A shallow sheet cover closes the top of a cabinet 725 mm deep. This part fills the cover's left edge, keeps it flat where it is bolted down, and gives its side screws something to bite in. Measure from the cover's inner left face, the cabinet's front and its roof. The space under the cover is 12 mm high and runs from 1 to 724 mm. The cover's bends have an inside radius of 1 mm. A 10 mm locating pin stands up at 16 mm from the side and 35 mm from the front, and an M6 bolt passes down at 16 and 690 mm. Two 3.5 x 9.5 mm tapping screws enter from the side, 5 mm above the roof, at 50 and 560 mm. The only load is the clamping of these screws, in a dry room. We need 200 a year.

The part is a spacer with a few holes, so I saw it from flat aluminium bar. 6061 takes tapping screws well and does not rust under the cover.

The section is 25 x 12 mm. The 12 mm fills the space exactly, so the bolt clamps solid metal and cannot dish the sheet. The width leaves 3.75 mm outside the pin's hole on its nearer side. I round the long edges to 1.5 mm, so that the bar clears the bend along the cover's side. At 715 mm the bar stops 4 mm short of the cover at each end, clear of its bends.

The pin gets a 10.5 mm hole and the bolt 6.6 mm. Both lie 3.5 mm off the bar's centreline, because the pin and bolt stand 16 mm from the side. The side screws get 2.8 mm pilot holes, drilled right through, so there is no depth to control.

The model, in CadQuery:

```python
"""Left batten. Stiffens the top cover and takes its screws.

X = 0 is the bar's centreline, 12.5 mm in from the cover's inner left face.
Y = 0 is the cabinet's front and Z = 0 its roof.
HALF and PIN_X are measured from the middle of the cabinet's width.
"""

import cadquery as cq

HALF = 535
DEPTH = 725
LINER = 1
PILOT = 2.8
PIN_X = 518
PIN_Y = 35
BOLT_Y = DEPTH - PIN_Y
BATTEN_W, BATTEN_H, LID_SCREW_Y, LID_SCREW_Z = 25, 12, (50, 560), 5
BATTEN_PIN = PIN_X - HALF + LINER + BATTEN_W / 2

side = -1

top = cq.Workplane("XY", origin=(0, 0, BATTEN_H))
edge = cq.Workplane("YZ", origin=(BATTEN_W / 2, 0, 0))

result = (
    cq.Workplane("XY", origin=(0, 5, 0))
    .box(BATTEN_W, DEPTH - 10, BATTEN_H, centered=(True, False, False))
    .edges("|Y")
    .fillet(1.5)
    .copyWorkplane(top)
    .pushPoints([(side * BATTEN_PIN, PIN_Y)])
    .hole(10.5)
    .copyWorkplane(top)
    .pushPoints([(side * BATTEN_PIN, BOLT_Y)])
    .hole(6.6)
    .copyWorkplane(edge)
    .pushPoints([(y, LID_SCREW_Z) for y in LID_SCREW_Y])
    .hole(PILOT)
)
```
